An air-operated valve for acids opens when its spindle pulls up a PTFE diaphragm by a boss on the dry side. This part links the two. Heights are from the boss's top face.

- **Boss:** 11 mm across, tapped M6 for 12 mm, drilled 13.5 mm deep. A 2 mm cross hole, 3 mm below the top, takes a 2 × 10 mm pin.
- **Spindle:** holds an M5 nut, 4.7 mm thick, that cannot turn. Its underside lies at 5.7 mm and it can float 1.8 mm upwards. Nothing may stand above 11.4 mm.
- **Between them:** rubber with a 6.6 mm hole, then from 2.7 to 5.7 mm a sliding pad with a 6.4 mm hole.
- **Load:** 90 N pull, 100,000 cycles; no push on the diaphragm.
- **Service:** the diaphragm is turned by hand to unscrew it from the nut; the joint in the boss must hold.
- **Surroundings:** up to 90 °C, traces of acid fumes, no liquid.
- **Quantity:** 6,000 a year.

The stud has to pull on soft PTFE with 90 N and come off the spindle together with the diaphragm. I turn it from 316 stainless bar, which tolerates traces of fumes.

The M6 end goes 10.5 mm into the boss. That spreads the pull to about 90 / (π × 6 × 10) = 0.5 MPa along the thread, and the end stays 3 mm short of the hole's bottom. A 2 mm cross hole takes the pin, so turning the diaphragm loosens the M5 thread and not this one. The hole leaves the weakest section, about 8.6 mm² inside the thread roots, at 90 / 8.6 = 10 MPa.

The M6 thread stops 1 mm above the boss. From there the shank is plain, 6 mm across, so the pad slides on a smooth surface with 0.2 mm a side.

A shoulder at 5.7 mm stops against the nut, and a 1.3 mm relief lets it come right up. The M5 tip ends at 11.2 mm, so it still clears the spindle when the nut has floated up 1.8 mm and cannot push the diaphragm down.

The part in CadQuery (millimetres):

```python
"""Stud. z = 0 is the top of the diaphragm's boss; the shoulder stops against the floating nut."""

import cadquery as cq

CUSHION_T = 3
PAD_SQUEEZE = 0.3
STUD_D, STUD_PITCH, STUD_ANCHOR, TIP_D, TIP_PITCH, TIP_L, TIP_RELIEF = 6, 1, 10.5, 5, 0.8, 5.5, 1.3  # M6 and M5
PIN_D = 2
PIN_DROP = 3
HUB_T = 3
SHANK_L = CUSHION_T - PAD_SQUEEZE + HUB_T

r, tip, top, bevel, relief = STUD_D / 2, TIP_D / 2, SHANK_L + TIP_L, 0.7 * STUD_PITCH, 0.7 * TIP_PITCH
neck = SHANK_L + TIP_RELIEF
stud = (
    cq.Workplane("XZ")
    .polyline([(0, -STUD_ANCHOR), (r - bevel, -STUD_ANCHOR), (r, bevel - STUD_ANCHOR), (r, SHANK_L), (tip - relief, SHANK_L),
               (tip - relief, neck), (tip, neck), (tip, top - relief), (tip - relief, top), (0, top)])
    .close()
    .revolve(360, (0, 0), (0, 1))
)
pin_hole = cq.Workplane("XZ", origin=(0, 0, -PIN_DROP)).circle(PIN_D / 2).extrude(STUD_D, both=True)

result = stud.cut(pin_hole)
```
